Behind the end wall of a controller case, one part must close two unused connector cutouts and hold a large connector above them. Datum: centre of the motor connector in the wall; y along the wall, z up.
- Motor connector: 15-way D-sub shell, fixings at y ±16.65. It passes through wall and part, and its jack posts clamp both.
- Unused cutouts: 28.8 x 11.4 mm, centres y 46 and 92, z 0, each with fixing holes 16.65 mm to either side.
- Large connector: 37-way D-sub, centre y 26, z 25.85, fixings at ±31.75. Its flange bears on the part from inside.
- The wall is cut away above z 15, from y -10 to 102. A supply connector also passes through this gap, at y 64.3 to 91.7 and z 19.6 to 28.2, and must stay clear.
- Pushing the 37-way plug home takes 120 N inward; a tug on its cable, 50 N down.
- It must conduct to the wall, to earth the connector. The wall is anodised aluminium, with bare patches at the earth contacts.
- 600 a year, in clean-room air.

The hard case is the 120 N push, because it bends the part away from the wall. The part stands up from its lower fixings like a cantilever: 120 N x 25.85 mm gives 3,100 Nmm. At the fixing line the upright's width, less its holes, is 44.5 mm. In 1.5 mm sheet that means 186 MPa, against about 210 MPa yield for 304 stainless. The margin is thin, but aluminium would bend nearly three times as far. Stainless also needs no coating, so it conducts wherever it touches a bare patch of the wall.

The shape is an L, laser-cut flat: a bar 134 x 17 mm, which overlaps the unused cutouts by 2.8 mm above and below, and an upright 84 mm wide and 41.7 mm high overall. The unused ports' own fixing holes take four M3 screws, through 3.4 mm holes, so the wall needs no others. Both connector cutouts follow their shells, and all corners have 2 mm radii.

The model, in CadQuery:

```python
"""Port plate. Its x and y are the case's y and z; the datum, the motor connector's centre, is at (29, 18)."""

from math import radians, tan
import cadquery as cq

WIDTH = 150
MID = WIDTH / 2
SHEET = 1.5
M3_CLEAR = 3.4
PORT_Y, PORT_Z = [MID + 46 * i for i in (-1, 0, 1)], 18
BOARD = 1.6
STANDOFF = 8
LONG_SPACER = 28
DECK_Z = STANDOFF + LONG_SPACER
DECK_TOP = DECK_Z + BOARD
IO_EDGES = (215, 8, 301.2, 142)
DSUB = {9: (30.8, 25, 16.4), **dict.fromkeys((15, 26), (39.1, 33.3, 24.7)), 37: (69.3, 63.5, 54.9)}
FLANGE_W = 12.5
FLANGE_T = 0.8
NOSE_W = 7.9
SLOPE = 10
CUTOUT_MARGIN, CUTOUT_ENDS, CUTOUT_R, CUTOUT_HOLE = 1.75, 0.3, 2, 3.2  # the 15-way shell's cutout is 28.8 x 11.4
IO_PLUG_AT = (IO_EDGES[2] + FLANGE_T, 55, DECK_TOP + FLANGE_W / 2)
PLATE_BAR, PLATE_RISER = (134, 17), (84, 41.7)


def d_corners(ways, margin, ends=0):
    """Corners of a D that stands margin outside the socket's nose, and more at its ends; the wide side is +y."""
    y = NOSE_W / 2 + margin
    x = DSUB[ways][2] / 2 + margin + ends + 0.4
    narrow = x - 2 * y * tan(radians(SLOPE))
    return [(-narrow, -y), (narrow, -y), (x, y), (-x, y)]


def d_shape(ways, margin, radius=2, ends=0):
    return (
        cq.Workplane("XY")
        .polyline(d_corners(ways, margin, ends))
        .close()
        .extrude(SHEET)
        .edges("|Z")
        .fillet(radius)
    )


def d_fixings(ways):
    return [(side * DSUB[ways][1] / 2, 0) for side in (-1, 1)]


def d_cutout(ways):
    fixings = cq.Workplane("XY").pushPoints(d_fixings(ways)).circle(CUTOUT_HOLE / 2).extrude(SHEET)
    return d_shape(ways, CUTOUT_MARGIN, CUTOUT_R, CUTOUT_ENDS).union(fixings)


corner = (MID - PLATE_BAR[0] / 2, PORT_Z - PLATE_BAR[1] / 2, 0)
port_fixings = [(y + dx, PORT_Z + dy) for y in PORT_Y[1:] for dx, dy in d_fixings(15)]

plate = (
    cq.Workplane("XY")
    .box(*PLATE_BAR, SHEET, centered=False)
    .union(cq.Workplane("XY").box(*PLATE_RISER, SHEET, centered=False))
    .translate(corner)
    .edges("|Z")
    .fillet(2)
    .cut(d_cutout(26).translate((PORT_Y[0], PORT_Z, 0)))
    .cut(cq.Workplane("XY").pushPoints(port_fixings).circle(M3_CLEAR / 2).extrude(SHEET))
    .cut(d_cutout(37).translate((*IO_PLUG_AT[1:], 0)))
)

result = plate
```
